The prosthetist reaches an ankle bolt through the sole of a prosthetic foot, and this part closes that opening, comes out again at follow-ups, and lets out water that runs down past the bolt. Heights count up from the tread: the opening has a recess 27.5 mm across and 1.5 mm deep, then a 22 mm bore, through flexible plastic up to 3.5 mm and soft foam above that, up to a metal plate at 9 mm, and a notch beside the recess for a screwdriver. The bolt's head, 16 mm across, hangs at 6 mm and sinks by up to about 2.6 mm under load; 5,000 a year, walked on in all weathers.

It has to snap in by hand and be prised out many times, which suits a flexible, hard-wearing plastic: TPU, injection moulded in the skin's colour.

A flange of 27 by 1.5 mm fills the recess and stops the plug flush with the tread. The barrel is 22.1 mm across, a light press in the bore. Above the plastic a bead stands out 0.4 mm beyond the bore all round, presses into the foam and hooks over the plastic's edge. Its nose tapers at 20 degrees, to find the hole.

The plug is 5.9 mm high, so a solid one would meet the sinking bolt head. I make it a cup with a 1.5 mm floor and a hollow of about 19 mm, which the 16 mm head can enter; the floor stays 4.5 mm below the head at rest. The hollow also lets the bead flex. A 2 mm hole through the floor drains it. Push-in force is to be tested.

The model, in FreeCAD:

```python
"""Sole plug."""

from math import radians, tan

import FreeCAD as App
import Part
from FreeCAD import Vector

DRAFT = 1
ACCESS_D = 22                                     # passes an ISO 4762 M10 bolt and its washer
COLLAR_H = 3.5
PLUG_T, PLUG_GRIP = 1.5, 0.1
FLANGE_D = 27
BEAD, BEAD_NOSE, LEAD_ANGLE = 0.4, 2, 20          # its bead snaps over the collar
WEEP_D, WEEP_X = 2, 6                             # the plug drains

# A flanged cup that clears the bolt's head and snaps over the sole's collar
r, peak = (ACCESS_D + PLUG_GRIP) / 2, ACCESS_D / 2 + BEAD
top = COLLAR_H + BEAD + BEAD_NOSE
points = [(0, 0), (FLANGE_D / 2, 0), (FLANGE_D / 2, PLUG_T), (r, PLUG_T), (r, COLLAR_H), (peak, COLLAR_H + BEAD),
          (peak - BEAD_NOSE * tan(radians(LEAD_ANGLE)), top), (0, top), (0, 0)]
profile = Part.Face(Part.makePolygon([Vector(x, 0, z) for x, z in points]))
plug = profile.revolve(Vector(0, 0, 0), Vector(0, 0, 1), 360)

depth = top - PLUG_T
pocket = Part.makeCone(r - PLUG_T - depth * tan(radians(DRAFT)), r - PLUG_T, depth, Vector(0, 0, PLUG_T))
plug = plug.cut(pocket)
plug = plug.cut(Part.makeCylinder(WEEP_D / 2, PLUG_T + 2, Vector(WEEP_X, 0, -1)))

result = plug.removeSplitter()
Part.show(result)
```
